Closes a servo motor's frame and carries its rear bearing, power socket and encoder. Datum: front joint face, shaft axis; y up, z rearward, angles from x toward y.

- Frame: bore 56.5, 2.9 deep, O-ring of 1 mm cord; M3 screws reach 5 in, 62 circle, 32° and every 90°; 2.5 dowel at 238°.
- Bearing 26 × 8 at z 8.3 to 16.3, sliding, 122 N; spring washer 1.2 high behind.
- Encoder hub, turning with the shaft through the rear wall: 12 across from z 16.8, flange 20 across from z 20.6.
- Cover, joint at z 20: bore 52, 3.5 deep, same cord; M2.5 screws reach 4, 62 circle, 58° and every 90°; dowel at 302°.
- Encoder support: 46.8 across; three M2, 39 circle, from 30°; 1.8 peg, 40 circle, 90°.
- Power socket at z 12: rim 18.8 × 7.3 seated at y 25.8, body 17.4 × 5.9 below.
- Its plug: M2 at z 12, x ±12.7; z 5, x ±8.6.
- Stator resin: 52.2 across, to z 4.9.
- M3 earth lug on bare metal.
- M5 heads, 8.5 across, pass at all four corners, 70 circle.
- 60 square, IP67, 100 C; 60,000 yearly.

Two spigots, a bearing boss and a socket window in one piece suit a die casting in A380. The outside drafts 1.1° and the main room 2.5°. Joint faces, spigots and bearing seat are turned, from both sides.

The bearing seat is 26.01 mm, so the ring can slide, and ends at z 17.5 to leave the washer its 1.2. Four ribs tie the boss to the outer wall.

Inside the front spigot I bore 52.6 mm to a depth of 5.2, which clears the resin by 0.2 a side. Both O-ring grooves leave 0.8 of room, a 20% squeeze on the cord. At the rear, a 47 mm bore inside the spigot centres the encoder support.

The window is 19 × 7.5 with a ledge 0.7 wide, which carries the socket's rim and leaves 0.1 round it for sealant. The M3 threads are 6.5 deep and the M2.5 threads 5.5, so no screw bottoms. The earth lug gets a spot 8 mm across, milled bare.

CAD program (build123d, mm):

```python
"""Rear bracket."""

from functools import cache
from math import cos, radians, sin, tan
from build123d import *

SQUARE = 60
REAR_AT = 48.5
COVER_AT = 68.5
REAR_L = COVER_AT - REAR_AT
FLAT_W, RELIEF_R, RIDGE_R = 39, 5.25, 0.8
SCREW_PCD, SCREW_SKEW = 62, 13
TIE_ANGLE, COVER_ANGLE = 45 - SCREW_SKEW, 45 + SCREW_SKEW
DRAFT, CORE_DRAFT = 1.1, 2.5
STOCK, BLEND, LEAD_IN = 0.5, 1, 0.3
FIT = 0.01
PLAY = 0.02
PITCH = {1.6: 0.35, 2: 0.4, 2.5: 0.45, 3: 0.5}
REAR_REGISTER_D = 56.5
SPIGOT_L = 2.6
COVER_BORE_D, COVER_SPIGOT_L, COVER_PLAY, SUPPORT_D = 52, 3, 0.1, 47
GROOVE_W = 1.3
GROOVE_DEPTH = 0.8
DOWEL_D = 2.5
DOWEL_SLIP = 2.6
DOWEL_DEPTH = 4
DOWEL_SEAT = DOWEL_D - FIT
FRAME_DOWEL_ANGLE, COVER_DOWEL_ANGLE = COVER_ANGLE + 180, TIE_ANGLE + 270
REAR_BEARING = (10, 26, 8, 15.1)
REAR_ROOM_R, REAR_FLOOR, REAR_BOSS_R, REAR_BOSS_TOP, REAR_SEAT_END, REAR_HOLE_D = 26.1, 16.5, 16, 8, 17.5, 14
REAR_BORED_R, REAR_BORED_TO = 26.3, 5.2  # room for the stator's resin
CEILING, CEILING_FROM = 24.5, 6
EARTH_R = 20.5
EARTH_ANGLE = 0
EARTH_SEAT = 14
EARTH_SPOT_D = 8
SUPPORT_PCD = 39
SUPPORT_ANGLE = 30
PEG_PCD, PEG_ANGLES, PEG_D = 40, (90, 210), 2
POWER_AT, WINDOW, WINDOW_R = 60.5, (7.5, 19), 1.5
PLUG_HOLES = [(at, side * y) for at, y in ((53.5, 8.6), (POWER_AT, 12.7)) for side in (1, -1)]
PLUG_THREAD, PLUG_SINK_D = 3, 3
LEDGE_Y, LEDGE_W = 25.8, 0.7
POWER_BELOW = 3.8


def polar(r, angle):
    return r * cos(radians(angle)), r * sin(radians(angle))


def lean(height, angle):
    return height * tan(radians(angle))


def drill_depth(d, thread):
    """A blind tapped hole is drilled two pitches deeper than its thread."""
    return thread + 2 * PITCH[d]


def revolved(points, blend=(), radius=BLEND):
    """A solid of revolution about z from (r, z) corners; those listed in blend are rounded."""
    with BuildPart() as solid:
        with BuildSketch(Plane.XZ) as section:
            Polygon(*points, align=None)
            if blend:
                fillet([section.vertices().sort_by_distance((*points[k], 0))[0] for k in blend], radius)
        revolve(axis=Axis.Z)
    return solid.part


def blind_hole(d, depth, thread=0, sink=0):
    """What a drill leaves from z = 0 down: plain, or tapped to d for the depth of its thread, with a countersunk mouth."""
    core = (d - PITCH[d]) / 2 if thread else d / 2
    mouth = [(sink / 2 + 1, 1), (d / 2, (d - sink) / 2)] if sink else [(d / 2, 1)]
    tapped = [(d / 2, -thread), (core, -thread)] if thread else []
    return revolved([(0, 1), *mouth, *tapped, (core, -depth), (0, -depth - lean(core, 20))])


def tapped_hole(d, thread, sink=0):
    return blind_hole(d, drill_depth(d, thread), thread, sink)


def dowel_hole(d):
    return blind_hole(d, DOWEL_DEPTH, sink=d + 2 * LEAD_IN)


def spigot(d, face, length, play=PLAY):
    """(r, z) corners from a joint face round its O-ring groove and spigot; a negative length points forward."""
    r, way = (d - play) / 2, 1 if length > 0 else -1
    root, land, end = d / 2 - GROOVE_DEPTH, face + way * GROOVE_W, face + length
    return [(root, face), (root, land), (r, land), (r, end - way * LEAD_IN), (r - LEAD_IN, end)]


@cache
def body_outline():
    """The square with its corners relieved for the mounting screws."""
    with BuildSketch() as outline:
        Rectangle(SQUARE, SQUARE)
        with GridLocations(FLAT_W + SQUARE, FLAT_W + SQUARE, 2, 2):
            RectangleRounded(SQUARE, SQUARE, RELIEF_R, mode=Mode.SUBTRACT)
        fillet(outline.vertices().filter_by(lambda v: max(abs(v.X), abs(v.Y)) > SQUARE / 2 - 0.01), RIDGE_R)
    return outline.sketch


def top_plane(at, y, height):
    """A plane on top of a piece, its x along the motor."""
    return Plane((y, height, at), x_dir=(0, 0, 1), z_dir=(0, 1, 0))


BEYOND = SQUARE * 0.75
REAR_SEAT_R = (REAR_BEARING[1] + FIT) / 2
REAR_TURNED = [
    (REAR_HOLE_D / 2, REAR_L), (REAR_HOLE_D / 2, REAR_SEAT_END), (REAR_SEAT_R, REAR_SEAT_END), (REAR_SEAT_R, REAR_BOSS_TOP + STOCK),
    (REAR_SEAT_R + STOCK + 1, REAR_BOSS_TOP - 1), (REAR_SEAT_R + STOCK + 1, REAR_BORED_TO), (REAR_BORED_R, REAR_BORED_TO),
    (REAR_BORED_R, -SPIGOT_L), *spigot(REAR_REGISTER_D, 0, -SPIGOT_L)[::-1], (BEYOND, 0),
    (BEYOND, REAR_L), *spigot(COVER_BORE_D, REAR_L, COVER_SPIGOT_L, COVER_PLAY), (SUPPORT_D / 2 + LEAD_IN, REAR_L + COVER_SPIGOT_L),
    (SUPPORT_D / 2, REAR_L + COVER_SPIGOT_L - LEAD_IN), (SUPPORT_D / 2, REAR_L)]
TIE_THREAD, COVER_THREAD = 6.5, 5.5


@cache
def rear_casting():
    start, back, seat = -SPIGOT_L - STOCK, REAR_L + STOCK, REAR_SEAT_R - STOCK
    ring = [(SUPPORT_D / 2 - STOCK - lean(COVER_SPIGOT_L, 4), back), (COVER_BORE_D / 2 + STOCK, back),
            (COVER_BORE_D / 2 + STOCK - lean(COVER_SPIGOT_L, CORE_DRAFT), back + COVER_SPIGOT_L), (SUPPORT_D / 2 - STOCK, back + COVER_SPIGOT_L)]
    ring = revolved(ring)
    room = revolved([(0, start), (REAR_ROOM_R, start), (REAR_ROOM_R - lean(REAR_FLOOR - start, CORE_DRAFT), REAR_FLOOR),
                     (REAR_BOSS_R + lean(REAR_FLOOR - REAR_BOSS_TOP, CORE_DRAFT), REAR_FLOOR), (REAR_BOSS_R, REAR_BOSS_TOP), (seat, REAR_BOSS_TOP),
                     (seat - lean(REAR_SEAT_END - REAR_BOSS_TOP, CORE_DRAFT), REAR_SEAT_END - STOCK), (REAR_HOLE_D / 2 - STOCK, REAR_SEAT_END - STOCK),
                     (REAR_HOLE_D / 2 - STOCK - lean(back - REAR_SEAT_END, 5), back), (0, back)], [2, 3, 6])
    between = (REAR_BOSS_R + REAR_ROOM_R) / 2
    with BuildPart() as casting:
        with BuildSketch(Plane.XY.offset(-STOCK)):
            add(body_outline())
        extrude(amount=REAR_L + 2 * STOCK, taper=DRAFT)
        with BuildSketch(Plane.XY.offset(-STOCK)):
            Circle(REAR_REGISTER_D / 2 + STOCK)
        extrude(amount=-SPIGOT_L, taper=CORE_DRAFT)
        add(ring)
        add(room, mode=Mode.SUBTRACT)
        # flat ceiling under the power socket
        with BuildSketch(Plane.XY.offset(REAR_FLOOR + 1)):
            with Locations((0, CEILING - lean(REAR_FLOOR - CEILING_FROM, CORE_DRAFT) / 2)):
                Rectangle(WINDOW[1], 3.5, align=(Align.CENTER, Align.MIN))
        extrude(amount=CEILING_FROM - REAR_FLOOR - 1, taper=CORE_DRAFT)
        # four ribs and the earth screw's seat
        with BuildSketch(Plane.XY.offset(REAR_FLOOR + 1)):
            with PolarLocations(between, 4, 45):
                Rectangle(REAR_ROOM_R - REAR_BOSS_R + 2, 2.8)
            with PolarLocations(between, 1, EARTH_ANGLE):
                Rectangle(REAR_ROOM_R - REAR_BOSS_R + 2, EARTH_SPOT_D - 1)
        extrude(amount=EARTH_SEAT - STOCK - REAR_FLOOR - 1, taper=2 * CORE_DRAFT)
    return casting.part


def rear_top(at):
    """Height of the rear bracket's drafted top."""
    return SQUARE / 2 - lean(at - REAR_AT + STOCK, DRAFT)


casting, turned = rear_casting(), revolved(REAR_TURNED)
tie, cover, plug = tapped_hole(3, TIE_THREAD), tapped_hole(2.5, COVER_THREAD), tapped_hole(2, PLUG_THREAD, PLUG_SINK_D)
slip, dowel = dowel_hole(DOWEL_SLIP), dowel_hole(DOWEL_SEAT)
with BuildPart() as bracket:
    add(casting)
    add(turned, mode=Mode.INTERSECT)
    with PolarLocations(SCREW_PCD / 2, 4, TIE_ANGLE):
        add(tie, rotation=(180, 0, 0), mode=Mode.SUBTRACT)
    with PolarLocations(SCREW_PCD / 2, 1, FRAME_DOWEL_ANGLE):
        add(slip, rotation=(180, 0, 0), mode=Mode.SUBTRACT)
    with Locations((0, 0, REAR_L)):
        with PolarLocations(SCREW_PCD / 2, 4, COVER_ANGLE):
            add(cover, mode=Mode.SUBTRACT)
        with PolarLocations(SCREW_PCD / 2, 1, COVER_DOWEL_ANGLE):
            add(dowel, mode=Mode.SUBTRACT)
        with PolarLocations(SUPPORT_PCD / 2, 3, SUPPORT_ANGLE):
            Hole(2 / 2, REAR_L - REAR_FLOOR + 1)
        with PolarLocations(PEG_PCD / 2, 1, PEG_ANGLES[0]):
            Hole(PEG_D / 2, REAR_L - REAR_FLOOR + 1)
    with Locations((*polar(EARTH_R, EARTH_ANGLE), EARTH_SEAT)):
        Cylinder(EARTH_SPOT_D / 2, 1, align=(Align.CENTER, Align.CENTER, Align.MAX), mode=Mode.SUBTRACT)
        Hole(3 / 2, REAR_L - EARTH_SEAT + 1)
    # the power socket's window, its ledge, and the plug's four threads
    with BuildSketch(top_plane(POWER_AT - REAR_AT, 0, LEDGE_Y)):
        RectangleRounded(*WINDOW, WINDOW_R)
    extrude(amount=SQUARE / 2 - LEDGE_Y, mode=Mode.SUBTRACT)
    with BuildSketch(top_plane(POWER_AT - REAR_AT, 0, LEDGE_Y)):
        RectangleRounded(*(size - 2 * LEDGE_W for size in WINDOW), WINDOW_R)
    extrude(amount=-POWER_BELOW - STOCK, mode=Mode.SUBTRACT)
    with Locations(*[top_plane(at - REAR_AT, y, rear_top(at)) for at, y in PLUG_HOLES]):
        add(plug, mode=Mode.SUBTRACT)

result = bracket.part
```
